- Carries the front taper roller bearing of a dividing head's spindle, and closes the grease chamber behind it.
- Lengths run forward from the housing's flat front face.
- Housing: 100 mm bore, 17 mm deep; four M6 threads at 56.5 mm radius.
- Bearing cup: 90 mm outside, from -10.75 to 6.25 mm. It is pushed rearward.
- Spindle flange: 89 mm, from 11 to 23 mm. Its groove, at 14.5 to 17.5 mm, holds an O-ring that measures 90.6 mm outside before it is squeezed. The spindle enters from the front.
- Limits: a wide index plate turns from 31 mm onward; a plunger passes 66 mm from the axis.
- Load: a 1,500 N cut acts 176 mm ahead of this bearing, and the rear bearing is 109 mm behind it: 1,500 x 285/109 = 3.9 kN radially.
- Coolant and chips in front.
- 400 a year.

Bearing and seal both need a bore near 90 mm, so I give them the same one: 89.97 mm, cut in one pass. The cup is a press fit in it, and the O-ring is squeezed by about 0.3 mm. At the mouth the bore opens to 91.4 mm, wider than the unsqueezed O-ring, which therefore slides in without being cut.

Thrust goes rearward. The cup rests on a lip 4 mm high and 5.25 mm thick, and the flange on the housing's face, so the four M6 screws do not carry it. The 3.9 kN radial load passes through a 99.98 mm spigot, 16 mm long, which surrounds most of the cup.

The flange is 126 mm across, 3 mm clear of the plunger, and 8 mm thick. The nose ends 21 mm ahead of the housing, 10 mm short of the index plate.

A ring cast in iron leaves little to cut away. Spigot, flange and cup seat are then turned.

CAD program (FreeCAD, mm):

```python
"""Bearing seat. z runs forward along the spindle's axis; the housing's front face is at z = 45 (FRONT), not at 0."""

import FreeCAD as App
import Part
from FreeCAD import Vector

SLIP = 0.02
PRESS = 0.03
CLEARANCE = {4: 4.5, 5: 5.5, 6: 6.6, 8: 9, 10: 11}
FRONT = 45
FRONT_BEARING = (50, 90, 21.75, 20, 17)
FRONT_BORE = FRONT_BEARING[1] - PRESS
FLANGE_BACK = 56
FRONT_CUP = FLANGE_BACK - FRONT_BEARING[2]
SEAT_D, SEAT_BORE, SEAT_BACK, SEAT_NOSE, SEAT_FLANGE_D, SEAT_FLANGE, SEAT_SCREW_R = 100, 82, 29, 66, 126, 8, 56.5


def Turned(*corners):
    """A half section of (diameter, z) corners, revolved about z; a third number chamfers its corner."""
    at, points = [Vector(c[0] / 2, 0, c[1]) for c in corners], []
    for i, corner in enumerate(corners):
        ends = (at[i - 1], at[(i + 1) % len(at)])
        points += [at[i] + (end - at[i]).normalize() * corner[2] for end in ends] if any(corner[2:]) else [at[i]]
    section = Part.Face(Part.makePolygon(points + [points[0]]))
    return section.revolve(Vector(0, 0, 0), Vector(0, 0, 1), 360)


seat = Turned(
    (SEAT_BORE, SEAT_BACK),
    (SEAT_D - SLIP, SEAT_BACK, 0.5),
    (SEAT_D - SLIP, FRONT),
    (SEAT_FLANGE_D, FRONT),
    (SEAT_FLANGE_D, FRONT + SEAT_FLANGE),
    (SEAT_D, FRONT + SEAT_FLANGE),
    (SEAT_D, SEAT_NOSE, 0.5),
    (SEAT_BORE, SEAT_NOSE),
)
seat = seat.cut(Turned((0, FRONT_CUP), (FRONT_BORE, FRONT_CUP), (FRONT_BORE, SEAT_NOSE - 2), (FRONT_BORE + 1.4, SEAT_NOSE), (0, SEAT_NOSE)))
hole = Part.makeCylinder(CLEARANCE[6] / 2, SEAT_FLANGE + 2, Vector(SEAT_SCREW_R, 0, FRONT - 1))
for angle in (45, 135, 225, 315):
    seat = seat.cut(hole.rotated(Vector(0, 0, 0), Vector(0, 0, 1), angle))

result = seat
Part.show(result)
```
